- A tray for the electrics of a field robot, under its roof. Datum: the robot's middle, x forward.
- Supports, all at one height: two 20 mm wide bearers at x = ±200, and two 30 mm wide beams at x = ±406. Pilot holes for 4.2 mm tapping screws lie along their middles, at y = ±170 and ±520 in the bearers and at y = ±100 in the beams.
- Power box in the middle: M5 bolts at 320 × 324 mm. Its 364 × 294 mm lid must come off downward.
- Computer (1.6 kg) at x = 300 and solar controller (1.1 kg) at x = -300: M5 feet, 120 × 226 mm.
- Up to ten cables a side leave the box at 30 mm pitch, 6 to 14 mm thick. Most run out to y = ±540 and need a hold about every 120 mm.
- One moving cable a side drops over the front edge near y = ±350 and must not chafe on the bearer.
- Jolts of three times the weight; damp and dust. 100 a year.

Everything sits at one level, so the deck can be a flat sheet: 2 mm 5052-H32, laser-cut, with no bends. At this volume a cutting file can place every slot and needs no tool.

The main field is 440 × 1,080 mm. A tongue 260 mm wide reaches both beams and carries the computer and the controller. The computer at three times its weight, midway over the 206 mm span, gives 2.4 N m on 173 mm³, or 14 MPa.

A 368 × 298 mm opening lets the lid pass with 2 mm all round. Pairs of 8 × 3 mm slots at y = 270, 392 and 514 mm take cable ties. Four 220 × 80 mm windows between the rows save about 0.37 kg. The front edge stands 20 mm ahead of the bearer, which keeps the moving cables off it and leaves room for an edge trim. Outline, windows and slots have their edges broken 0.3 mm on both faces, for cables and hands.

The model, in build123d:

```python
"""Deck. Outline, windows and tie slots have their edges broken; the screw holes lie under heads and nuts."""

from build123d import *

EDGE_BREAK = 0.3  # on the cut edges that a hand or a cable meets
TUBE_H = 30
RAIL_HALF = 385
PLATE_T = 6
BEAM_X = RAIL_HALF + PLATE_T + TUBE_H / 2
BEARER_X = 200
BEARER_W = 20
DECK_T = 2
DECK_HALF = 540
TONGUE_HALF = 130
DECK_NOSE = 20
DECK_SCREWS, TONGUE_SCREWS, TIE_SLOT, TIE_SLOT_PITCH = (-520, -170, 170, 520), (-100, 100), (8, 3), 11
BOX_L = 320
BOX_W = 250
BOX_LIP = 22
BOX_BOLTS = (320, 324)
LANE_PITCH = 30
LANE_TIES = (270, 392, 514)
STRIKE_TIE = (178, 335)
STRIKE_TIE_ANGLE = 15
LANES = {1: ["tracker", "light", "rear wheel", "battery", "charger", "stop", "front wheel", "swing", "strike", "computer"],
         -1: ["brake", "light", "rear wheel", "battery", "stop", "reset", "isolator", "front wheel", "swing", "strike"]}
UNIT_X = 300
UNIT_FEET = (120, 226)


def corners(length, width):
    return [(x * length / 2, y * width / 2) for x in (1, -1) for y in (1, -1)]


def lane_x(side, name):
    return (LANES[side].index(name) - (len(LANES[side]) - 1) / 2) * LANE_PITCH


def lane_ties(name):
    return {"tracker": (), "computer": (), "strike": LANE_TIES[:1], "brake": LANE_TIES[:1], "swing": LANE_TIES[:2]}.get(name, LANE_TIES)


DECK_FIXINGS = [(way * x, y) for x, row in ((BEARER_X, DECK_SCREWS), (BEAM_X, TONGUE_SCREWS)) for way in (1, -1) for y in row]
DECK_TIES = [Pos(lane_x(side, name), side * y) * Rot(0, 0, 90) for side in LANES for name in LANES[side] for y in lane_ties(name)]
DECK_TIES += [Pos(STRIKE_TIE[0], side * STRIKE_TIE[1]) * Rot(0, 0, side * STRIKE_TIE_ANGLE) for side in LANES]
TIE_SLOTS = [at * Pos(0, way * TIE_SLOT_PITCH / 2) for at in DECK_TIES for way in (1, -1)]


def deck_blank():
    with BuildPart() as part:
        with BuildSketch() as sketch:
            with Locations((DECK_NOSE / 2, 0)):
                Rectangle(2 * BEARER_X + BEARER_W + DECK_NOSE, 2 * DECK_HALF)
            Rectangle(2 * BEAM_X + TUBE_H - 6, 2 * TONGUE_HALF)
            fillet(sketch.vertices(), 8)
            with Locations(*[(-55, side * (a + b) / 2) for a, b in zip(LANE_TIES, LANE_TIES[1:]) for side in LANES]):
                RectangleRounded(220, 80, 15, mode=Mode.SUBTRACT)
            RectangleRounded(BOX_L + 2 * BOX_LIP + 4, BOX_W + 2 * BOX_LIP + 4, 26, mode=Mode.SUBTRACT)
            with Locations(*TIE_SLOTS):
                SlotOverall(*TIE_SLOT, mode=Mode.SUBTRACT)
            with Locations(*DECK_FIXINGS):
                Circle(2.4, mode=Mode.SUBTRACT)
            with Locations(*corners(*BOX_BOLTS), *[(way * UNIT_X + x, y) for way in (1, -1) for x, y in corners(*UNIT_FEET)]):
                Circle(2.75, mode=Mode.SUBTRACT)
        extrude(amount=DECK_T)
    return part.part


with BuildPart() as part:
    add(deck_blank())
    chamfer(part.faces().filter_by(Axis.Z).edges().filter_by(lambda edge: not edge.is_closed), EDGE_BREAK)

result = part.part
```
